An aircraft's autopilot must be kept from the shaking of its single-cylinder four-stroke engine, which turns at 83 to 125 Hz in flight. Its tray floats on four gel dampers, 12 mm across with an M3 thread in the top, each of 1.7 N/mm in every direction. They stand at (±82, ±78) mm from the tray's centre, across and fore-and-aft. Two circuit boards sit on M3 spacers above it, together 0.19 kg with their leads. One is 80 × 140 mm, centred at (42, −1), with holes at ±35.5 and ±65.5 from its own centre. The other is 72 × 110 mm, centred at (−44, −1), with holes at ±31.5 and ±50.5. Frames ahead and behind leave 182 mm between them, and the catapult gives 10 g fore and aft. 40 trays a year.

A floating tray works better heavy than light. I cut it from 3.04 mm 6061-T6 plate, which weighs about 0.17 kg and brings the total to 0.36 kg. On 4 × 1.7 = 6.8 N/mm that floats at 22 Hz, about a quarter of the engine's lowest speed. The firing pulses come at half that speed, and some 0.4 of them still gets through.

At 10 g it swings 0.36 × 98/6.8 = 5 mm. The plate is therefore 168 mm long, which leaves 7 mm to each frame. That is enough only if the catapult's pull builds up evenly over 35 ms or more, against the tray's own period of 46 ms. A pull that comes on at once can throw it twice as far, 10 mm, and into the frame. The catapult's rise must be known before the tray is made, and a quicker one eased to 35 ms. The plate is 168 mm wide too, with rounded ears that reach 88 mm from the centre so that each damper sits on metal over its full 12 mm. The plate is thick enough to tap, so the eight M3 spacers screw straight into it and need no nuts. A window of 50 × 80 mm under each board opens its underside to the air.

The model, in build123d:

```python
"""Tray. x runs to port and y aft from the aircraft's nose, so the tray's centre lies at (0, 521); its underside is at z = 0."""

from collections import namedtuple
from build123d import *

SIDES = (1, -1)  # port, starboard
PLY = 4
PLATE = 3.04
CLEAR = {2.2: 2.5, 2.5: 2.9, 2.9: 3.2, 3: 3.4, 4: 4.5, 5: 5.5, 6: 6.6}
BAY_FRAME_Y = 426
TANK_FRAME_Y = 612
Unit = namedtuple("Unit", "x y width length height")
BATTERY = Unit(0, 521, 96, 150, 76)
TRAY = 168
TRAY_SEAT_X = 82
TRAY_DAMPER = (12, 10, 4)
BRACKET_HOLES = (13, 8)
POWER_BOARD = Unit(42, 520, 80, 140, 1.6)
AUTOPILOT = Unit(-44, 520, 72, 110, 1.6)
BOARD_MARGIN = 4.5


def holes(d, points):
    """Round holes in the sketch that is open."""
    with Locations(*points):
        Circle(d / 2, mode=Mode.SUBTRACT)


def windows(width, height, corner, points):
    with Locations(*points):
        RectangleRounded(width, height, corner, mode=Mode.SUBTRACT) if corner else Rectangle(width, height, mode=Mode.SUBTRACT)


def corners(board):
    return [(board.x + u * (board.width / 2 - BOARD_MARGIN), board.y + v * (board.length / 2 - BOARD_MARGIN)) for u in SIDES for v in SIDES]


TRAY_FRAMES = [(BAY_FRAME_Y + PLY, 1), (TANK_FRAME_Y, -1)]  # the frames' faces, which carry the dampers on brackets, and the way they look
TRAY_SEATS = [(s * TRAY_SEAT_X, y + way * BRACKET_HOLES[0]) for y, way in TRAY_FRAMES for s in SIDES]

with BuildPart() as p:
    with BuildSketch():
        with Locations((0, BATTERY.y)):
            RectangleRounded(TRAY, TRAY, TRAY_DAMPER[0] / 2)
        with Locations(*[(0, y) for _, y in TRAY_SEATS[::2]]):
            SlotCenterToCenter(2 * TRAY_SEAT_X, TRAY_DAMPER[0])
        holes(CLEAR[3], TRAY_SEATS)
        holes(3, corners(POWER_BOARD) + corners(AUTOPILOT))
        windows(50, 80, 10, [(b.x, b.y) for b in (POWER_BOARD, AUTOPILOT)])
    extrude(amount=PLATE)

result = p.part
```
